Four of these per robot, 4,000 a year, carry the two rocker shafts of a lift in a dry, dusty warehouse. Each holds a sealed 6005 ball bearing (25 × 47 × 12 mm) with its axis 34 mm above a machined pad on the base. The shaft ends inside the bearing and has a shoulder against its inner side, so the block must stop the bearing from moving outward. The pad has two M8 threads, 40 mm to each side of the axis. On the most heavily loaded pads, spring sleeves 12 mm across stand 5 mm proud round these screws. The worst block takes up to 4.3 kN along the floor, square to the shaft, together with 2.5 kN downward.

The sideways 4.3 kN decides how the block is held: the foot has two 12 mm seats for the spring sleeves, so they take the push and the screws only clamp. The seats are 5.3 mm deep, which keeps the sleeves from lifting the foot. Only 1 mm of foot is left beyond each seat, too thin to push against, so one sleeve must do: the one whose seat bears on it from the upright's side. There 4.3 kN over 12 × 4.5 mm is 80 MPa, a third of what 6061-T6 yields at.

The outline is laser-cut from 19 mm 6061 plate. The foot is faced first and the bearing's seat bored from it, so all four shaft ends come to the same height. The seat is 12 mm deep. Behind it a 41 mm hole leaves a 3 mm shoulder, which stops the bearing outward while the shaft's shoulder stops it inward. No retaining ring is needed.

A 31 mm outer radius leaves 7.5 mm of wall round the bearing. The M8 heads clear the upright by 2.5 mm. The foot is 94 mm long and 12 mm thick.

CAD program (build123d, mm):

```python
"""Bearing block. The origin is on the bearing's axis, in the block's outer face; y points up, z toward the robot's middle, and the pad is at y = -34."""

from build123d import *

SIDES = (1, -1)
ON_FLOOR = (Align.CENTER, Align.CENTER, Align.MIN)
T_19 = 19.05
CLEAR = {3: 3.4, 4: 4.5, 5: 5.5, 6: 6.6, 8: 9, 10: 11}
LEAD_IN = 0.5  # chamfer at the mouth of a fitted bore
FOOT_T = 12
TOE = 7
ROCKER_Z = 88
BEARING = (25, 47, 12)  # 6005
BLOCK_BOLTS = 40
BLOCK_R = 31
SHEAR_SLEEVE = (12, 10)
PAD_Z = 54


def turned(*profile):
    """A solid of revolution about z from points (diameter, z)."""
    with BuildPart() as part:
        with BuildSketch(Plane.XZ):
            Polygon(*[(d / 2, z) for d, z in profile], align=None)
        revolve(axis=Axis.Z)
    return part.part


def seat_below(d, depth):
    """A bored seat that runs up from z = 0, with its lead-in."""
    return turned((0, 0), (d + 2 * LEAD_IN, 0), (d, LEAD_IN), (d, depth), (0, depth))


def pedestal(height, radius, bolts, stock=0):
    """A pillow block's outline about its bore, with stock under its foot."""
    with BuildSketch() as sketch:
        Circle(radius)
        with Locations((0, -height - stock)):
            Rectangle(2 * radius, height + stock, align=(Align.CENTER, Align.MIN))
            Rectangle(2 * (bolts + TOE), FOOT_T + stock, align=(Align.CENTER, Align.MIN))
    return sketch.sketch


def foot_holes(height, bolts, thickness):
    """For two screws, each with a seat for its sleeve."""
    with BuildPart() as part:
        with Locations(*[Location((k * bolts, -height, thickness / 2), (-90, 0, 0)) for k in SIDES]):
            Cylinder(CLEAR[8] / 2, FOOT_T, align=ON_FLOOR)
            add(seat_below(SHEAR_SLEEVE[0], BLOCK_RECESS))
    return part.part


BLOCK_H, BLOCK_EYE, BLOCK_SEAT = ROCKER_Z - PAD_Z, BEARING[1] - 6, BEARING[1] - 0.02  # N7
BLOCK_RECESS = SHEAR_SLEEVE[1] / 2 + 0.3

with BuildPart() as part:
    extrude(pedestal(BLOCK_H, BLOCK_R, BLOCK_BOLTS), T_19)
    with Locations((0, 0, T_19)):
        CounterBoreHole(BLOCK_EYE / 2, BLOCK_SEAT / 2, BEARING[2])
    chamfer(part.edges().filter_by(GeomType.CIRCLE).group_by(Axis.Z)[-1].sort_by(SortBy.RADIUS)[0], LEAD_IN)
    add(foot_holes(BLOCK_H, BLOCK_BOLTS, T_19), mode=Mode.SUBTRACT)

result = part.part
```
